- Holds one gearmotor down on a robot's deck; 400 a year, indoors.
- Datum: the motor's axis, x outward from the robot's middle, mm. The deck's top is 6 below the axis.
- Motor can: 15.5 diameter with two flats 12 apart, one lying on the deck, from x 34.5 to 59.5. A slot 2.4 wide and 0.9 deep crosses the top flat at x 37.5.
- At x 59.5 a round 15.5 gearbox begins; the deck's edge ends there too.
- Solder tags and leads leave the can's inner end and need free space.
- M3 holes in the deck at x 32.4 and 55.5, 13.9 either side of the axis.
- Loads: 17 mN m about the axis; 50 N inward on the wheel; pulls outward when the wheel is taken off.

A close round bore would need an accuracy that a print doesn't hold. So in the outer 14.5 mm the seat has two faces at 45 degrees, which touch the can's round flanks, centre it and press its flat on the deck. The ears start 0.3 mm above the deck, so the screws always pull on the can. The inner 10 mm of the seat stand 0.25 mm clear, which lets the inner ears spring down over a long reach of wall.

For axial loads, the outer end is flush with the deck's edge and stops the gearbox. A 2 mm rib drops into the can's slot and keeps the motor from walking outward.

I print it solid in PETG, standing on its ears, so the ears bend along whole layers. The saddle's walls are pulled across theirs, and are to be tested. The ears are 4.8 mm thick. The inner pair reach past the can on each side and leave the middle open for the leads. Two shallow chevrons mark the top.

The model, in build123d:

```python
"""Motor clamp. z = 0 is the underside of the ears; x and y are the left side's."""

import math
from build123d import *

DOWN = (Align.CENTER, Align.CENTER, Align.MAX)
SIDES = (1, -1)  # left, right
PRINTED_HOLE = 3.4
MOTOR_X = 59.5  # there the round gearbox butts on the clamp and on the deck's edge
CAN_D = 15.5
CAN_FLATS = 12
VENT_Z, VENT_W, VENT_DEPTH = -22, 2.4, 0.9  # cooling slot across each flat, over the brushes
TYRE_D = 32
AXLE_Z = TYRE_D / 2
DECK_TOP = AXLE_Z - CAN_FLATS / 2
SADDLE_X0, SADDLE_X1, SADDLE_R, SADDLE_TOP = 35, MOTOR_X, 10.3, 8.5  # top above the axle
SEAT_PLAY, CLAMP_GAP, EAR_T = 0.25, 0.3, 4.8  # the gap is more than a print strays; drawn before the screws spring the ears down and squeeze the can
VEE_X0 = 45  # the seat presses on the can only outboard of this, so that the inner ears spring down over a long reach of wall
KEY_PLAY = 0.2  # round the rib that lies in the can's cooling slot
CLAMP_SCREW_XS, CLAMP_SCREW_Y = (32.4, 55.5), 13.9
EAR_X0, EAR_Y, EAR_CORNER = 29, 17.2, 1.8
NOTCH_XS, NOTCH_Y = (36.7, 42, 47, 52.3), 11.9
CHEVRON_XS, CHEVRON_L, CHEVRON_W, CHEVRON_STROKE, CHEVRON_DEPTH = (38.7, 51), 6.3, 6, 1.3, 0.6


def both_sides(*points):
    return [(side * x, y) for side in SIDES for x, y in points]


CLAMP_SCREWS = both_sides(*[(x, sign * CLAMP_SCREW_Y) for x in CLAMP_SCREW_XS for sign in (-1, 1)])

foot = DECK_TOP + CLAMP_GAP
axis, seat = AXLE_Z - foot, CAN_D / 2 + SEAT_PLAY
roof, vee = axis + CAN_FLATS / 2 + SEAT_PLAY, axis + CAN_D / math.sqrt(2)
with BuildPart() as clamp:
    with BuildSketch():  # ears
        Polygon(
            (SADDLE_X0, seat), (SADDLE_X1, seat), (SADDLE_X1, EAR_Y - EAR_CORNER), (SADDLE_X1 - EAR_CORNER, EAR_Y),
            (NOTCH_XS[3], EAR_Y), (NOTCH_XS[2], NOTCH_Y), (NOTCH_XS[1], NOTCH_Y), (NOTCH_XS[0], EAR_Y),
            (EAR_X0 + EAR_CORNER, EAR_Y), (EAR_X0, EAR_Y - EAR_CORNER), (EAR_X0, SADDLE_R + EAR_CORNER), (EAR_X0 + EAR_CORNER, SADDLE_R),
            (SADDLE_X0, SADDLE_R), align=None)
        mirror(about=Plane.XZ)
    extrude(amount=EAR_T, dir=(0, 0, 1))
    with BuildSketch(Plane.YZ.offset(SADDLE_X0)):  # saddle
        with Locations((0, axis)):
            Circle(SADDLE_R)
        Rectangle(2 * SADDLE_R, axis, align=(Align.CENTER, Align.MIN))
        Rectangle(3 * SADDLE_R, axis + SADDLE_TOP, align=(Align.CENTER, Align.MIN), mode=Mode.INTERSECT)
    extrude(amount=SADDLE_X1 - SADDLE_X0)
    with BuildSketch(Plane.YZ.offset(SADDLE_X0)) as bore:  # 16 mm seat for the flat-sided 050 can
        with Locations((0, axis)):
            Circle(seat)
        Rectangle(2 * seat, axis, align=(Align.CENTER, Align.MIN))
        Rectangle(3 * seat, roof, align=(Align.CENTER, Align.MIN), mode=Mode.INTERSECT)
    extrude(amount=VEE_X0 - SADDLE_X0, mode=Mode.SUBTRACT)
    with BuildSketch(Plane.YZ.offset(VEE_X0)):  # its outer part, where two faces at 45 degrees centre the can and press it down
        add(bore.sketch_local)
        Polygon((-vee, 0), (vee, 0), (0, vee), align=None, mode=Mode.INTERSECT)
    extrude(amount=SADDLE_X1 - VEE_X0, mode=Mode.SUBTRACT)
    with Locations((MOTOR_X + VENT_Z, 0, roof)):  # rib that keeps the motor from walking outward
        Box(VENT_W - 2 * KEY_PLAY, CAN_D, SEAT_PLAY + VENT_DEPTH - KEY_PLAY, align=DOWN)
    with BuildSketch(Plane.XY.offset(axis + SADDLE_TOP)):  # chevrons
        inner = CHEVRON_W / 2 - CHEVRON_STROKE
        with Locations(*[(x, 0) for x in CHEVRON_XS]):
            Polygon((0, -CHEVRON_W / 2), (CHEVRON_L, 0), (0, CHEVRON_W / 2), (0, inner), (CHEVRON_L * 2 * inner / CHEVRON_W, 0), (0, -inner), align=None)
    extrude(amount=-CHEVRON_DEPTH, mode=Mode.SUBTRACT)
    with Locations(*[(x, y) for x, y in CLAMP_SCREWS if x > 0]):
        Hole(PRINTED_HOLE / 2)

result = clamp.part
```
